A robot's elbow crank is clamped, beside one dowel, against the end of a hollow, hardened gear shaft. This part sits inside the shaft and takes the pull of the screws that hold the crank on.

Requirements, measured from the step in the shaft's bore:
- Shaft: 70 mm bore outside the step, 62 mm inside it, with a 1 mm chamfer on the step's edge. The part goes in from the outer end and rests on the step.
- Crank: its end lies 20 mm beyond the step, with six M10 threads, 23 mm deep, on a 42 mm circle, the first at 30°.
- Pull: 25 kN per screw, 150 kN together. The joint passes up to 1,120 Nm, forward and back.
- The screws are tightened from the outer end.
- Runs in a closed, dry bore.
- Yearly need: 1,000.

150 kN must pass from six screws to a narrow step. The step bears from its own chamfer at 64 mm to the disc's at 69.2, on 544 mm², so the pressure is 150,000 / 544 = 276 MPa. That asks for strong steel: 42CrMo4, turned as a plain disc and drilled in a jig.

The disc is 69.8 mm across, which slides into the 70 mm bore and still covers nearly the whole step. The screws pull on a radius of 21 mm while the step holds at about 33, so the disc is bent like a plate over a 12 mm lever. It is 20 mm thick to stay flat under that.

With this thickness an M10 × 60 screw crosses the disc and the 20 mm gap, and has 20 mm of thread in the crank. The six holes are 10.5 mm, as the crank's own fit centres it and the disc need not.

The model, in CadQuery:

```python
"""Clamp disc. z runs along the shaft toward its outer end; the step that the disc rests on lies at z = 108."""

import cadquery as cq

HUB_STEP = 108
HUB_ROOM = 70
CLAMP_BACK = HUB_STEP + 20

result = (
    cq.Workplane("XY", origin=(0, 0, HUB_STEP))
    .circle((HUB_ROOM - 0.2) / 2)
    .extrude(CLAMP_BACK - HUB_STEP)
    .edges("%CIRCLE")
    .chamfer(0.3)
    .faces(">Z")
    .workplane(origin=(0, 0, CLAMP_BACK))
    .polarArray(42 / 2, 30, 360, 6)
    .hole(10.5)
)
```
